The last wheel and output shaft of a robot servo pass 1.32 N·m continuously and 5.39 N·m for half a second, at up to 55 rpm in grease. From the lower bearing's rear face, two ball bearings of 6 mm bore sit at 0 to 3.5 and 15.8 to 19.3 mm; a ten-tooth pinion, module 0.5 and shift +0.5, drives at 11 mm centres from 6.5 to 12.2 mm for 3.4:1, and above it on the same axis a Ø15 wheel turns up to 15.6 mm, all in a room of 9 mm radius. The outer end takes standard 25-tooth, 5.9 mm horns from 21.0 to 24.6 mm with an M3 centre screw, and the inner end a magnet holder with a Ø3.96 × 3.5 spigot, its shoulder at −0.4 mm. Yearly need: 3,000.

I make wheel and shaft in one piece: a joint between them would have to carry the full 5.39 N·m and could add backlash. It is 16MnCr5, turned from bar with the spline rolled on, hobbed, case-hardened and ground.

The wheel has 34 teeth with a shift of −0.5 and is 17.5 mm over the tips, 0.25 mm clear of the room. Its 5.5 mm face stops 0.2 mm short of the Ø15 wheel. That wheel leaves 3.5 mm of radius for the shaft, so the collar between the bearings is Ø6.6.

The journals are 5.995 mm, a push fit, so the upper bearing can be drawn off for service. The collar's ends locate the shaft with 0.1 mm of end play.

The spline's root, 5.3 mm round the M3 thread, is the thinnest section in torsion: 5,390 × 2.65 / 69.5 = 205 MPa at peak. A 4 mm seat, 4 mm deep in the inner end, takes the magnet holder's spigot with room for adhesive.

CAD program (CadQuery, mm):

```python
"""Output gear. Last wheel in one with the output shaft; z = 0 is its inner end, 0.4 mm behind the lower bearing's rear face.

Names that end in _Z are levels from the servo's rear face; the inner end lies at 20.1 there.
"""

import math
import cadquery as cq


class Gear:
    def __init__(self, module, teeth, shift, backlash=0.0, topping=0.0, pressure_angle=20):
        self.module = module
        self.teeth = teeth
        self.shift = shift
        self.backlash = backlash
        self.topping = topping  # the tips are cut back by this share of the module, to keep their land; negative, they stand higher for more overlap
        self.pressure_angle = pressure_angle

    @property
    def pitch_d(self):
        return self.module * self.teeth

    @property
    def tip_d(self):
        return self.module * (self.teeth + 2 + 2 * self.shift - 2 * self.topping)

    @property
    def root_d(self):
        return self.module * (self.teeth - 2.5 + 2 * self.shift)


LEAD_IN = 0.3
M3 = 3
M3_DRILL = 2.5
OUTPUT_WHEEL = Gear(0.5, 34, -0.5, 0.02)
OUTPUT_Z, OUTPUT_FACE = 27, 5.5
THIRD_Z, THIRD_FACE = 32.7, 3.4
STACK_Z = THIRD_Z + THIRD_FACE
END_PLAY = 0.05
BUSH_PROUD = 0.15
BEARING_W = 3.5
JOURNAL_D = 5.995
LOWER_BEARING_Z, UPPER_BEARING_Z = 20.5, STACK_Z + END_PLAY + BUSH_PROUD
SPLINE_TEETH, SPLINE_D, SPLINE_ROOT_D, SPLINE_TIP_W, SPLINE_ROOT_W = 25, 5.9, 5.3, 0.15, 0.55
SHAFT_Z, SHAFT_END_Z, SPLINE_Z = 20.1, 45.1, 40.8
COLLAR_D, COLLAR_R, SHAFT_THREAD_L = 6.6, 0.3, 6.5
CARRIER_SEAT_D, CARRIER_SEAT_DEPTH = 4, 4
SHAFT_BORE, SHAFT_BORE_L = 3.8, 12
SHAFT_L = SHAFT_END_Z - SHAFT_Z
COLLAR_FROM, COLLAR_TO = LOWER_BEARING_Z + BEARING_W - SHAFT_Z, UPPER_BEARING_Z - 2 * END_PLAY - SHAFT_Z


def polar(radius, angle):
    return radius * math.cos(angle), radius * math.sin(angle)


def half_tooth(gear, radius):
    """Half the angle that an involute tooth fills at this radius."""
    alpha = math.radians(gear.pressure_angle)
    roll = math.acos(min(1, gear.pitch_d / 2 * math.cos(alpha) / radius))
    at_pitch = (math.pi / 2 + 2 * gear.shift * math.tan(alpha)) / gear.teeth - gear.backlash / gear.pitch_d
    return at_pitch + (math.tan(alpha) - alpha) - (math.tan(roll) - roll)


def tooth_gaps(gear, face, z=0):
    """The gaps between the teeth, face long from height z; a tooth stands on +X."""
    root, tip = gear.root_d / 2, gear.tip_d / 2 + 0.02
    start = gear.pitch_d / 2 * math.cos(math.radians(gear.pressure_angle))
    flank = [polar(r, math.pi / gear.teeth - half_tooth(gear, r)) for r in (start, (2 * start + tip) / 3, tip)]
    mirrored = [(x, -y) for x, y in flank]
    gap = (
        cq.Workplane("XY", origin=(0, 0, z))
        .moveTo(*flank[0])
        .threePointArc(flank[1], flank[2])
        .lineTo(tip + gear.module, 0)
        .lineTo(*mirrored[2])
        .threePointArc(mirrored[1], mirrored[0])
        .threePointArc((root, 0), flank[0])  # round root
        .close()
        .extrude(face)
        .val()
    )
    return (
        cq.Workplane("XY")
        .polarArray(0, 180 / gear.teeth, 360, gear.teeth)
        .eachpoint(lambda loc: gap.moved(loc))
    )


def serration(press=0.0):
    """Corners of the 25-tooth spline; with press, those of the socket, whose gaps are so much narrower than the teeth."""
    root, tip = SPLINE_ROOT_D / 2, SPLINE_D / 2
    tooth = [(root, press - SPLINE_ROOT_W), (tip, press - SPLINE_TIP_W), (tip, SPLINE_TIP_W - press), (root, SPLINE_ROOT_W - press)]
    return [polar(r, 2 * math.pi * k / SPLINE_TEETH + width / 2 / r) for k in range(SPLINE_TEETH) for r, width in tooth]


journal = cq.Workplane("XY").circle(JOURNAL_D / 2).extrude(SPLINE_Z - SHAFT_Z)
spline = (
    cq.Workplane("XY", origin=(0, 0, SPLINE_Z - SHAFT_Z))
    .polyline(serration())
    .close()
    .extrude(SHAFT_END_Z - SPLINE_Z)
)
collar = cq.Workplane("XY", origin=(0, 0, COLLAR_FROM)).circle(COLLAR_D / 2).extrude(COLLAR_TO - COLLAR_FROM)
wheel = cq.Workplane("XY", origin=(0, 0, OUTPUT_Z - SHAFT_Z)).circle(OUTPUT_WHEEL.tip_d / 2).extrude(OUTPUT_FACE)

# the collar's rims on both sides of the wheel
wheel_rims = cq.selectors.BoxSelector(
    (-COLLAR_D / 2 - 1, -COLLAR_D / 2 - 1, OUTPUT_Z - SHAFT_Z - 0.5),
    (COLLAR_D / 2 + 1, COLLAR_D / 2 + 1, OUTPUT_Z + OUTPUT_FACE - SHAFT_Z + 0.5),
    boundingbox=True,
)
gear = journal.union(spline).union(collar).union(wheel).edges(wheel_rims).fillet(COLLAR_R)

# lead-in on the spline
lead_in = (
    cq.Workplane("XZ")
    .polyline([
        (SPLINE_D / 2 - LEAD_IN - 0.1, SHAFT_L),
        (SPLINE_D / 2 + 0.1, SHAFT_L),
        (SPLINE_D / 2 + 0.1, SHAFT_L - LEAD_IN - 0.2),
    ])
    .close()
    .revolve(360, (0, 0), (0, 1))
)

gear = (
    gear.cut(lead_in)
    .faces("<Z").workplane(origin=(0, 0, 0)).hole(M3_DRILL)
    .faces("<Z").workplane(origin=(0, 0, 0)).hole(SHAFT_BORE, SHAFT_BORE_L)
    .faces("<Z").workplane(origin=(0, 0, 0)).hole(CARRIER_SEAT_D, CARRIER_SEAT_DEPTH)
    .faces(">Z").workplane(origin=(0, 0, SHAFT_L)).hole(M3, SHAFT_THREAD_L)
    .faces("<Z").edges().chamfer(LEAD_IN)
    .cut(tooth_gaps(OUTPUT_WHEEL, OUTPUT_FACE, OUTPUT_Z - SHAFT_Z))
)

result = gear
```
